Design the spinning carrier for six sample tubes in a centrifuge, 3,000 a year. It runs at 4,000 rpm, and is wiped with 70% ethanol.

Datum: the spin axis and the top face of the hub's flange, height 0.

- The hub has a 44 mm flange, a 22.04 mm spigot and four M4 threads on a 17 mm radius.
- Six removable sleeves, evenly spaced, lean 35° with their tips outward. Each axis passes through radius 32, height 30. Measured down the axis from that point, a 23.6 mm collar has its underside at 22.5 mm. The body below it tapers from 20.5 to 20.2 mm at 98 mm, and the tip ends at 121.5 mm.
- Each sleeve with its full tube weighs 32 g and pulls outward with about 370 N. At rest it must not rattle about.
- The surrounding bowl's inner radius is 112 mm. Below, a motor cover rises to height −13 at 30 mm radius and, at its 45 mm rim, to −21.
- It must be balanced.

At speed each sleeve's 370 N splits into about 210 N along its axis and 300 N across it, and the shape follows that split. The collar rests on a flat ring in a shallow recess: 210 N on 98 mm² is 2 MPa. The sideways part goes to two ribs under the skirt, 14 mm apart, touching the sleeve from 31 to 96 mm down the axis. At rest gravity swings the sleeve inward, onto one rib on the hub's side.

A closed conical skirt, 4.5 mm thick, ties the six places together as a hoop. Its hem is at 103.5 mm radius, at least 8.5 mm from the bowl. At 43 m/s the hoop stress from its own mass is 1,360 × 43² = 2.5 MPa.

Glass-filled nylon is light and stiff, and moulding forms the slanted mouths with shut-offs. The rotor is gated in the middle so that it fills evenly, then bored to 22 mm for a light press on the spigot, and balanced.

The model, in CadQuery:

```python
"""Rotor. Each sleeve hangs by its collar; it leans on one rib at rest and on two under the skirt at speed.

The top face of the hub's flange, the brief's height 0, lies at z = 145 here.
"""

from math import cos, radians, sin, tan
import cadquery as cq

CLEAR_M4 = 4.5
ROTOR_Z = 145
FLANGE_D = 44
SPIGOT_D = 22
PLACES = 6
LEAN = 35
CAP_R = 32
CAP_Z = 175
SEAT, PROP_END, CRADLE_END, SKIRT_END = 22.5, 46, 96, 102  # down a sleeve's axis from the point at CAP_R, CAP_Z
SOCKET_R = 10.4
SKIRT = 11.3
ROTOR_WALL = 4.5
CRADLE_W = 14


def turned(*profile, rounds=()):
    """A solid of revolution from (radius, z) corners; rounds lists (corner number, radius)."""
    section = cq.Sketch().polygon([*profile, profile[0]])
    for k, radius in rounds:
        corner = cq.selectors.NearestToPointSelector((*profile[k], 0))
        section = section.reset().vertices(corner).fillet(radius)
    return cq.Workplane("XZ").placeSketch(section.reset()).revolve(360, (0, 0, 0), (0, 1, 0))


def pad(x0, x1, y0, y1, z0, z1, taper):
    """A block that rises or hangs from z0 to z1 and narrows by its taper."""
    plan = cq.Plane(((x0 + x1) / 2, (y0 + y1) / 2, z0), (1, 0, 0), (0, 0, z1 - z0))
    return cq.Workplane(plan).rect(abs(x1 - x0), abs(y1 - y0)).extrude(abs(z1 - z0), taper=taper)


def slant(down, out):
    """Radius and height of a point so far down a tube's axis and so far outward of it."""
    a = radians(LEAN)
    return CAP_R + down * sin(a) + out * cos(a), CAP_Z - down * cos(a) + out * sin(a)


def rotor_line(inset):
    """The rotor's section from hub to hem, so far under its outer skin."""
    dish, floor, skirt = SEAT - 0.3 + inset, ROTOR_Z + ROTOR_WALL - inset, SKIRT + ROTOR_WALL - inset
    r, z = slant(dish, 0)
    return [
        (SPIGOT_D / 2, floor),
        (r - (z - floor) / tan(radians(LEAN)), floor),
        slant(dish, skirt),
        slant(SKIRT_END - inset * tan(radians(LEAN)), skirt),
    ]


root, tip, heel = slant(SEAT + 2, -SOCKET_R), slant(PROP_END, 0.3 - SOCKET_R), slant(CRADLE_END, SOCKET_R / 2)
webs = pad(0, tip[0] + 1, -1.2, 1.2, root[1] + 1, tip[1], 0.5)
for y in (-CRADLE_W / 2, CRADLE_W / 2):
    cradle = pad(SEAT, SKIRT_END, y - 1.2, y + 1.2, SKIRT + 2, 0, 1)
    webs = webs.union(cradle.rotate((0, 0, 0), (0, 1, 0), 90 - LEAN).translate((CAP_R, 0, CAP_Z)))
ribs = (
    cq.Workplane("XZ")
    .polyline([(FLANGE_D / 2 + 2, ROTOR_Z + 1), (tip[0] - 4, tip[1]), tip, (root[0] + 0.4, root[1])])
    .close()
    .polyline([slant(SEAT + 2, SKIRT + 1), slant(SEAT + 15, SOCKET_R / 2), heel, slant(CRADLE_END, SKIRT + 1)])
    .close()
    .extrude(CRADLE_W, both=True)
    .intersect(webs)
)

socket = (
    turned(
        (0, -SKIRT_END),
        (SOCKET_R, -SKIRT_END),
        (SOCKET_R, -SEAT),
        (12, -SEAT),
        (14, 2 - SEAT),
        (0, 2 - SEAT),
    )
    .rotate((0, 0, 0), (0, 1, 0), -LEAN)
    .translate((CAP_R, 0, CAP_Z))
)
hub_holes = (
    cq.Workplane("XY", origin=(0, 0, ROTOR_Z))
    .polarArray(17, 45, 360, 4)
    .circle(CLEAR_M4 / 2)
    .extrude(ROTOR_WALL)
)

rotor = turned(*rotor_line(0), *rotor_line(ROTOR_WALL)[::-1], rounds=[(1, 2), (2, 1.5), (6, 5)])
for k in range(PLACES):
    rotor = rotor.union(ribs.rotate((0, 0, 0), (0, 0, 1), 360 / PLACES * k))
for k in range(PLACES):
    rotor = rotor.cut(socket.rotate((0, 0, 0), (0, 0, 1), 360 / PLACES * k))
rotor = rotor.cut(hub_holes)

result = rotor
```
